A folding desk fan needs an end piece for its base that carries the hinge, the cell and the board inside a slide-on sleeve. Take x from the centre, y from the hinge end and z from the desk. The sleeve is 80 x 16 mm with round sides; its hollow is 76.6 x 13.4 mm at the mouth, centred at z = 8, narrowing 0.5° per side. Its screws, 2 mm, come from below at x = ±24, y = 6. Its two tongues, 3.4 mm high and centred at z = 16.5, reach forward to y = 2.3 between x = ±9.2 and ±15.9, but beyond x = 12.7 the right one stands back at y = 3.4, clear of the leads. On the left a lanyard passes through it from top to bottom behind a bar, in a way 2.1 x 3.4 mm with its inner side at x = -36.4, centred at y = 7.5. The head's 7.6 mm barrel turns 181° between x = -9 and 8.1, about y = 0.5, z = 16.5. From its right end projects a 3.5 mm pivot, to x = 12.5, with two leads in a 1.6 mm wide sleeve to be gripped. From its left comes a 3.5 mm hub with a steel leaf, 5 mm wide and 1.4 thick, tapped M2 at x = -13.4, y = 4.8, its underside at z = 13. Both are already in the barrel when it arrives. The leaf brings 0.069 N·m; abuse pulls each side outward with 53 N. The cell is 53 x 40 x 10 mm and lies on a 0.5 mm tape, whose pull tab reaches x = 33; the board's underside lies at z = 5.4. The board's screws, 1.4 mm, stand at x = -9, y = 56 and x = 17, y = 59, and the two leads are soldered to it at x = 22.5 and 26.1, y = 54. Yearly need: 200,000.

The pivots cannot be threaded in from the side, so each knuckle has a 3.6 mm slot open to the rear, and one mould slide forms both. The abusive pull acts towards the closed side, where 2.5 mm of material stands in front of the pivot. Behind the pivots, the sleeve's tongues shut the slots.

The left slot steps down to a flat bed for the leaf. The roof under it is 1.6 mm thick, so an M2 x 3 screw from below fills all 1.4 mm of the leaf's thread. Drawn down there, the leaf passes its torque to the bed and not to the slot's sides.

Hollow buttresses under the knuckles, a cross wall and slanting braces, with ribs 1.4 mm thick, carry the load out to two cheeks that bear in the sleeve. Small ribs on the cheeks take up the sliding play. A low fence makes a 54 x 41 mm bay for the cell, open at one side. Bosses and rests hold the board, and a 1.3 mm slit grips the lead sleeve. The piece is moulded in ABS.

CAD program (CadQuery, mm):

```python
"""End cap."""

from math import cos, radians, sin, tan
import cadquery as cq

WIDTH = 80
HALF = WIDTH / 2
DRAFT = 0.6
WALL = 1.2
FIT = 0.1
BASE_L, BASE_H = 81, 16
MID = BASE_H / 2
ROOM_W, ROOM_H, ROOM_L, ROOM_EDGE, ROOM_DRAFT = 76.6, 13.4, BASE_L - 2.4, 5.7, 0.5
LANYARD_X = -36.4
LANYARD_Y = 7.5
LANYARD_W = 3.4
LANYARD_WAY = 2.1  # straight through behind the bar
FLOOR, TRAY_L, TRAY_WING, CHEEK_X, CHEEK_L = 2.8, 63, 51, 35, 41
RIB, FENCE_H, BRACE_TOP, CROSS_TOP, CROSS_Y = 1.4, 2.8, 11, 14.2, 8.3
SLEEVE_WALL = 0.5
GRIP_Y = 6.2
GRIP_Z = 11.8
GRIP_W = 1.3
GUIDE_X = 31
CELL_Y = 29.5
BAY = (54, 41)
TAPE = (44, 20, 0.5)
TAB_END = 33
BASE_SCREWS = [(-24, 6), (24, 6)]
BASE_SCREW_D = 2
BOARD_T = 1.0
BOARD_TOP = MID - 1.6
BOARD_SCREWS, BOARD_SCREW_D, BOARD_REST = [(-9, 56), (17, 59)], 1.4, [(26.5, 60), (31.5, 49.5), (-24, 60)]
MOTOR_PADS = (22.5, 54)
HINGE_Y = 0.5
HINGE_Z = 16.5
KNUCKLE_R, KNUCKLE_IN, KNUCKLE_OUT = 4.3, 9, 17.7
BARREL_R, SWING_GAP = 3.8, 0.4
PIVOT_D = 3.5
PIVOT_END = 12.5
SEAT_D = PIVOT_D + FIT
SEAT_END = KNUCKLE_OUT - 1.6
LEAF_W = 5
LEAF_T = 1.4
LEAF_DROP = 3.5
LEAF_KNEE = 2.3
LEAF_HOLE_Y, LEAF_SCREW_D, LEAF_SCREW_L = 4.3, 2, 3  # M2, driven from inside the left buttress
BED_W = LEAF_W + 4 * FIT
LEAF_X = BED_W / 2 - SEAT_END
LEAF_SCREW = (LEAF_X, HINGE_Y + LEAF_HOLE_Y)
ROOF_Z = HINGE_Z - LEAF_DROP + LEAF_T - LEAF_SCREW_L  # the screw's tip ends flush with the leaf
BOSS_D = 4
PILOT, LEAD_D = 0.8, 0.6  # pilot holes as a share of the screw; extra-flexible 32 AWG leads
END_FACE = cq.Plane(origin=(0, 0, HINGE_Z), xDir=(1, 0, 0), normal=(0, -cos(radians(DRAFT)), -sin(radians(DRAFT))))


def block(x0, x1, y0, y1, z0, z1):
    return cq.Workplane("XY").box(x1 - x0, y1 - y0, z1 - z0, centered=False).translate((x0, y0, z0))


def tower(x0, x1, y0, y1, top):
    """A drafted block that stands on z = 0."""
    return (
        cq.Workplane("XY")
        .center((x0 + x1) / 2, (y0 + y1) / 2)
        .rect(abs(x1 - x0), y1 - y0)
        .extrude(top, taper=DRAFT)
    )


def rod(r, x0, x1, y, z):
    """A cylinder along x."""
    return cq.Workplane("YZ", origin=(x0, y, z)).circle(r).extrude(x1 - x0)


def posts(places, d, z0, z1, taper=0):
    """Bosses or core pins, d across at z0."""
    return cq.Workplane("XY", origin=(0, 0, z0)).pushPoints(places).circle(d / 2).extrude(z1 - z0, taper=taper)


def base_room(gap=0):
    """The shell's drafted hollow."""
    return (
        cq.Workplane("ZX", origin=(0, 0, MID))
        .rect(ROOM_H - 2 * gap, ROOM_W - 2 * gap)
        .extrude(ROOM_L, taper=ROOM_DRAFT)
        .edges("not(<Y or >Y)")
        .fillet(ROOM_EDGE - gap)
    )


def lanyard_way():
    """Leads a cord straight from one opening to the other."""
    flare = 2 * MID * tan(radians(DRAFT))
    return (
        cq.Workplane("XY", origin=(LANYARD_X - LANYARD_WAY / 2, LANYARD_Y, 0))
        .rect(LANYARD_WAY + flare, LANYARD_W + flare)
        .workplane(offset=MID)
        .rect(LANYARD_WAY, LANYARD_W)
        .workplane(offset=MID)
        .rect(LANYARD_WAY + flare, LANYARD_W + flare)
        .loft(ruled=True)
    )


def knuckles():
    slant = KNUCKLE_R * sin(radians(45))
    return (
        cq.Workplane("YZ", origin=(KNUCKLE_IN, HINGE_Y, HINGE_Z))
        .moveTo(KNUCKLE_R, 0)
        .threePointArc((-slant, slant), (0, -KNUCKLE_R))
        .lineTo(KNUCKLE_R, -KNUCKLE_R)
        .close()
        .extrude(KNUCKLE_OUT - KNUCKLE_IN)
        .faces(">X").edges().fillet(1)
        .faces("<X").edges().fillet(0.4)  # leads the barrel in
        .mirror("YZ", union=True)
    )


def leaf_underside(gap=0):
    """The friction hinge's leaf drops from its hub to pass under the shell's top."""
    return [(-gap, 0), (-gap, -PIVOT_D / 2), (LEAF_KNEE - gap, -LEAF_DROP)]


def pivot_seats():
    """A slot in the back of each knuckle, inside its end wall; the left one steps down to a bed for the friction hinge's leaf."""
    slot = (
        cq.Workplane("YZ", origin=(-SEAT_END, HINGE_Y + KNUCKLE_R / 2, HINGE_Z))
        .slot2D(KNUCKLE_R + SEAT_D, SEAT_D)
        .extrude(2 * SEAT_END)
    )
    bed = (
        cq.Workplane("YZ", origin=(-SEAT_END, HINGE_Y, HINGE_Z))
        .polyline([*leaf_underside(2 * FIT), (CROSS_Y + RIB, -LEAF_DROP), (CROSS_Y + RIB, 0)])
        .close()
        .extrude(BED_W)
    )
    return slot.union(bed)


def buttress(way, top, inset=0):
    """A box under a knuckle."""
    return tower(way * (KNUCKLE_IN - 0.2 + inset), way * (KNUCKLE_OUT + 0.2 - inset), 0.2 + inset, CROSS_Y + 0.6 - inset, top)


def tray_hollows():
    """The buttresses' hollows, the well in which the leads leave the right knuckle, and the screws' holes, open below."""
    well = tower(PIVOT_END + FIT, SEAT_END + FIT, WALL + 2 * FIT, CROSS_Y - 0.9, HINGE_Z - SEAT_D / 2 + FIT)
    inset = RIB + 0.2
    right = buttress(1, CROSS_TOP - inset, inset)
    left = buttress(-1, ROOF_Z, inset).union(posts([LEAF_SCREW], LEAF_SCREW_D + 0.4, MID, HINGE_Z - LEAF_DROP))
    return [right, left, well, posts(BASE_SCREWS, PILOT * BASE_SCREW_D + FIT, 0, MID, DRAFT)]


deck, slit = cq.Workplane("XY", origin=(0, 0, FLOOR)), GRIP_Z - LEAD_D - SLEEVE_WALL

tray = block(-CHEEK_X - RIB / 2, CHEEK_X + RIB / 2, 0, TRAY_WING, 0, FLOOR).union(
    block(-BAY[0] / 2 - 1, BAY[0] / 2 + 1, 0, TRAY_L, 0, FLOOR)
)
tray = tray.cut(block(-3, HALF, -2.5, 3, 0, FLOOR).translate((*MOTOR_PADS, 0)))  # open under the motor leads' solder joints

# cheeks that bear in the shell's round sides
cheeks = (
    deck.pushPoints([(-CHEEK_X, TRAY_WING / 2), (CHEEK_X, TRAY_WING / 2)])
    .rect(RIB, TRAY_WING)
    .extrude(ROOM_H, taper=DRAFT)
)
tray = tray.union(cheeks)

# their ends run on under the board, without a notch
low = BOARD_TOP - BOARD_T - FIT
cheek_ends = (
    cq.Workplane("YZ", origin=(-HALF, 0, 0))
    .polyline([(CHEEK_L - 2, BASE_H), (CHEEK_L, low), (TRAY_WING - 2, low), (TRAY_WING, FLOOR + FIT), (TRAY_WING, BASE_H)])
    .close()
    .extrude(WIDTH)
    .edges(cq.selectors.NearestToPointSelector((0, CHEEK_L, low)))
    .fillet(2)
)
tray = tray.cut(cheek_ends)

# walls the lanyard's way in
lanyard_wall = block(
    -HALF, -CHEEK_X, LANYARD_Y - LANYARD_W / 2 - WALL, LANYARD_Y + LANYARD_W / 2 + WALL, 0, BASE_H
).cut(lanyard_way())
tray = tray.union(lanyard_wall)

# cross wall
tray = tray.union(deck.center(0, CROSS_Y).rect(2 * CHEEK_X, RIB).extrude(CROSS_TOP - FLOOR, taper=DRAFT))
tray = tray.cut(block(GUIDE_X - GRIP_W / 2, GUIDE_X + GRIP_W / 2, 2, CHEEK_L, slit, BASE_H))

# braces that carry the hinge's torque out to the cheeks
for x, angle in ((KNUCKLE_OUT, 45), (CHEEK_X, 145)):
    length = (CROSS_Y - 1) / sin(radians(angle))
    brace = (
        deck.center(x, WALL / 2)
        .transformed(rotate=(0, 0, angle))
        .center(length / 2, 0)
        .rect(length, RIB)
        .extrude(BRACE_TOP - FLOOR, taper=DRAFT)
    )
    tray = tray.union(brace).union(brace.mirror("YZ"))

# fence round the cell, open for the tape's tab
fence = (
    deck.center(0, CELL_Y)
    .rect(BAY[0] + 2, BAY[1] + 2)
    .rect(*BAY)
    .extrude(FENCE_H)
    .cut(block(0, TAB_END, CELL_Y - (TAPE[1] + 1) / 2, CELL_Y + (TAPE[1] + 1) / 2, FLOOR, FLOOR + FENCE_H))
)
tray = tray.union(fence)

tray = (
    tray.union(buttress(1, CROSS_TOP))
    .union(buttress(-1, CROSS_TOP))
    .union(posts(BASE_SCREWS, BOSS_D + 0.6, FLOOR, MID + WALL, 1))
    .cut(block(-KNUCKLE_IN, KNUCKLE_IN, 0, CHEEK_L, HINGE_Z - BARREL_R - SWING_GAP, BASE_H))  # lets the barrel in
    .union(posts(BOARD_SCREWS, BOSS_D, FLOOR, BOARD_TOP - BOARD_T, 1))
    .union(posts(BOARD_REST, 2, FLOOR, BOARD_TOP - BOARD_T, 1))
    .cut(posts(BOARD_SCREWS, PILOT * BOARD_SCREW_D, 0, MID))
    .intersect(base_room(FIT).translate((0, 0, -FIT)))  # it lies on the shell's floor, with play above and beside
)
for x in (CHEEK_X, -CHEEK_X):  # ribs take up that play as the shell goes home
    tray = tray.union(base_room().intersect(block(x - 0.4, x + 0.4, CHEEK_L - 11, CHEEK_L - 3, MID, BASE_H)))

# the tray starts at the back of the end wall
tray = tray.cut(cq.Workplane(END_FACE).workplane(offset=-WALL).rect(2 * WIDTH, 2 * WIDTH).extrude(3 * WALL))

cap = (
    cq.Workplane(END_FACE)
    .center(0, MID - HINGE_Z)
    .slot2D(WIDTH, BASE_H)
    .extrude(-WALL)
    .union(tray)
    .union(knuckles())
)
for hollow in [rod(BARREL_R + SWING_GAP, -KNUCKLE_IN, KNUCKLE_IN, HINGE_Y, HINGE_Z), pivot_seats(), *tray_hollows()]:
    cap = cap.cut(hollow)
cap = cap.cut(block(SEAT_END - 1, KNUCKLE_OUT + 1, GRIP_Y - GRIP_W / 2, GRIP_Y + GRIP_W / 2, slit, BASE_H))  # grips the lead sleeve

result = cap
```
